This cover closes the service opening of an oil-filled underwater body. It comes off for every valve or board repair.
- Frame below it: flat, 500 × 380 mm, with an opening 390 × 276 mm, corners R17, centred.
- Frame threads: 18 × M8, 11 mm deep, round the edge of a centred grid of six by five, pitch 88 mm along and 82 mm across.
- Seal: one O-ring of 5.33 mm cord, about 1,350 mm round; the frame's face stays plain.
- Oil inside stands 0.3 bar above the water; outside is abrasive sludge, and hoses drag over the top.
- No screw head may stand proud.
- 40 a year.

Oil at 0.03 MPa over the sealed 408 × 296 mm lifts with 3.6 kN, only 200 N a screw. Stiffness matters more, as the O-ring must stay squeezed. At 12 mm the middle bows about 0.077 × 0.03 × 296⁴ / (210,000 × 12³) = 0.05 mm.

I cut the blank from S355 plate, 490 × 372 mm, and mill the rest. The O-ring groove is in the lid, where it can be cleaned on a bench. It is 7 mm wide and 4.1 mm deep, which squeezes the cord by 23 %, and it runs between opening and screws with at least 5 mm of metal to the screws' counterbores.

Counterbores 8.5 mm deep sink the 8 mm heads and leave 3.5 mm under them. The top edge has a 1.5 mm chamfer so that hoses slide over it.

CAD program (build123d, mm):

```python
"""Lid."""

from build123d import *

CLEAR = {3: 3.4, 4: 4.5, 5: 5.5, 6: 6.6, 8: 9, 10: 11, 12: 13.5}
EDGE_BREAK = 0.3  # cut plates are tumbled or, if over 300 long, brushed by hand; the break is drawn on the large ones that a hand meets
LID, LID_T, LID_SINK = (490, 372), 12, 8.5
LID_PITCH, LID_ROWS = (88, 82), (6, 5)
LID_SEAL = (408, 296)
LID_SEAL_R = 26
LID_GROOVE = (7, 4.1)
LID_SCREWS = [((i - (LID_ROWS[0] - 1) / 2) * LID_PITCH[0], (j - (LID_ROWS[1] - 1) / 2) * LID_PITCH[1])
              for i in range(LID_ROWS[0]) for j in range(LID_ROWS[1]) if i in (0, LID_ROWS[0] - 1) or j in (0, LID_ROWS[1] - 1)]


class Bore(BasePartObject):
    """A round hole down from the present place, through points (diameter, depth)."""

    def __init__(self, *steps):
        points = [(0, 0, 0), *((d / 2, 0, -z) for d, z in steps)] + ([(0, 0, -steps[-1][1])] if steps[-1][0] else [])
        super().__init__(Solid.revolve(Face(Wire.make_polygon(points)), 360, Axis.Z), mode=Mode.SUBTRACT)


class Counterbored(Bore):
    def __init__(self, d, sunk, depth):
        wide = {5: 10, 6: 11, 8: 15}[d]
        super().__init__((wide, 0), (wide, sunk), (CLEAR[d], sunk), (CLEAR[d], depth))


with BuildPart() as lid:
    with BuildSketch():
        RectangleRounded(*LID, 5)
    extrude(amount=LID_T)
    chamfer(lid.faces().sort_by(Axis.Z)[-1].edges(), 1.5)
    chamfer(lid.faces().sort_by(Axis.Z)[0].edges(), EDGE_BREAK)
    with Locations(*[(x, y, LID_T) for x, y in LID_SCREWS]):
        Counterbored(8, LID_SINK, LID_T)
    chamfer(lid.faces().sort_by(Axis.Z)[-1].inner_wires().edges(), EDGE_BREAK)
    with BuildSketch():  # O-ring groove
        for grow, mode in ((LID_GROOVE[0], Mode.ADD), (-LID_GROOVE[0], Mode.SUBTRACT)):
            RectangleRounded(LID_SEAL[0] + grow, LID_SEAL[1] + grow, LID_SEAL_R + grow / 2, mode=mode)
    extrude(amount=LID_GROOVE[1], mode=Mode.SUBTRACT)

result = lid.part
```
